At each end of a linear axis a steel dust strip, 52 mm wide and only 0.15 mm thick, must be held flat across its full width by two M3 screws, 5 mm from the end of the base and 30 mm apart. A carriage that overruns stops with its cover about 10 mm from the same end, the cover's underside 1.65 mm above the strip. The strip carries only the drag of the passing carriages. With two a machine, the need is 600 a year.

Screw heads alone would pinch so thin a strip at two points and let it buckle between them. A plate across all 52 mm spreads the grip to the edges.

It is 10 long, with the screws on its middle line, and so ends where an overrunning cover stops. At 1.5 thick it would still pass under that cover with 0.15 to spare; 2 mm sheet wouldn't.

I laser-cut it from 304 stainless and tumble it, because a burr underneath would cut into the strip. The corners are rounded to 2, and the two holes are 3.4. The plate is the same either way round and fits both ends of the machine.

The part in CadQuery (millimetres):

```python
"""Strip clamp, drawn about its own middle: x = 0 is the line of the screws, 5 from the end of the base, and z = 0 lies on the strip."""

import cadquery as cq

CLEAR = {2.5: 2.9, 3: 3.4, 4: 4.5, 5: 5.5}
STRIP_W = 52
CLAMP_L, CLAMP_T, CLAMP_R = 10, 1.5, 2
CLAMP_SCREWS = [(CLAMP_L / 2, s * 15) for s in (1, -1)]

clamp = (
    cq.Workplane("XY")
    .box(CLAMP_L, STRIP_W, CLAMP_T, centered=(True, True, False))
    .edges("|Z")
    .fillet(CLAMP_R)
    .faces(">Z")
    .workplane(origin=(0, 0, CLAMP_T))
    .pushPoints([(0, y) for _, y in CLAMP_SCREWS])
    .hole(CLEAR[3])
)

result = clamp
```
